This fan cools the 850 W motor of a hand-held saw. It turns with the rotor at 24,900 rpm, draws air forward through the motor and throws it out sideways.

Measured forward from the face of a 12 mm collar on the rotor shaft:
- The shaft's seat is 9.8 mm in diameter, knurled, and runs from 0 to 11.2 mm. The fan goes on from the front, up to the collar.
- A ball bearing begins at 12 mm; don't touch it.
- The air comes from behind, through a 44 mm round opening in a wall 1.8 mm behind the collar's face.
- The chamber is about 65 mm across, with outlets in its sides.

Aim for about 5 l/s. The air may reach 90 C and carries fine dust. We need 100,000 a year.

Air arrives along the shaft and must leave sideways, so this is a radial fan: a 1.8 mm disc at the front with 20 blades facing the motor. At 54 mm diameter it leaves about 5 mm to the chamber wall, and its rim runs at π x 0.054 x 415 = 70 m/s. That speed loads the disc itself with about 6 MPa at the bore, and the blades add to it, so I choose PA6-GF30 and a spin test.

It is injection moulded. The blades are straight and radial, so they pull out along the shaft. They run from 15 to 26.7 mm radius and thin from 1.4 mm at the root to 1.1 mm with draft.

The hub is 15 mm thick and the whole fan 10.5 mm long, which leaves 1.5 mm to the bearing. The bore is finished by drilling to 9.7 mm, so it presses on the knurled seat with 0.1 mm of interference. The flow needs measuring.

The model, in FreeCAD:

```python
"""Fan. z = 0 is the disc's front face, 10.5 mm forward of the collar's face; z runs back toward the motor."""

from math import radians, tan
import FreeCAD as App
import Part
from FreeCAD import Vector

FAN_SEAT = 9.8
FAN_D = 54
FAN_W = 10.5
FAN_BLADES = 20

bore = FAN_SEAT - 0.1
draft = 1.0
lean = tan(radians(draft))

# disc and hub, with the bore through both
profile = Part.makePolygon([
    Vector(bore / 2, 0, 0),
    Vector(FAN_D / 2, 0, 0),
    Vector(FAN_D / 2 - 1.8 * lean, 0, 1.8),
    Vector(15 / 2 - (1.8 - 1) * lean, 0, 1.8),
    Vector(15 / 2 - (FAN_W - 1) * lean, 0, FAN_W),
    Vector(bore / 2, 0, FAN_W),
    Vector(bore / 2, 0, 0),
])
fan = Part.Face(profile).revolve(Vector(0, 0, 0), Vector(0, 0, 1), 360)

# blades
inner, outer = 15, FAN_D / 2 - 0.3
inset = (FAN_W - 1) * lean
blade = Part.makeWedge(
    inner, 1, -1.4 / 2, -1.4 / 2 + inset, inner + inset,
    outer, FAN_W, 1.4 / 2, 1.4 / 2 - inset, outer - inset,
)
# the wedge narrows along y; stand it up along z
blade.rotate(Vector(0, 0, 0), Vector(1, 0, 0), 90)
blades = [
    blade.rotated(Vector(0, 0, 0), Vector(0, 0, 1), i * 360 / FAN_BLADES)
    for i in range(FAN_BLADES)
]

result = fan.multiFuse(blades).removeSplitter()
Part.show(result)
```
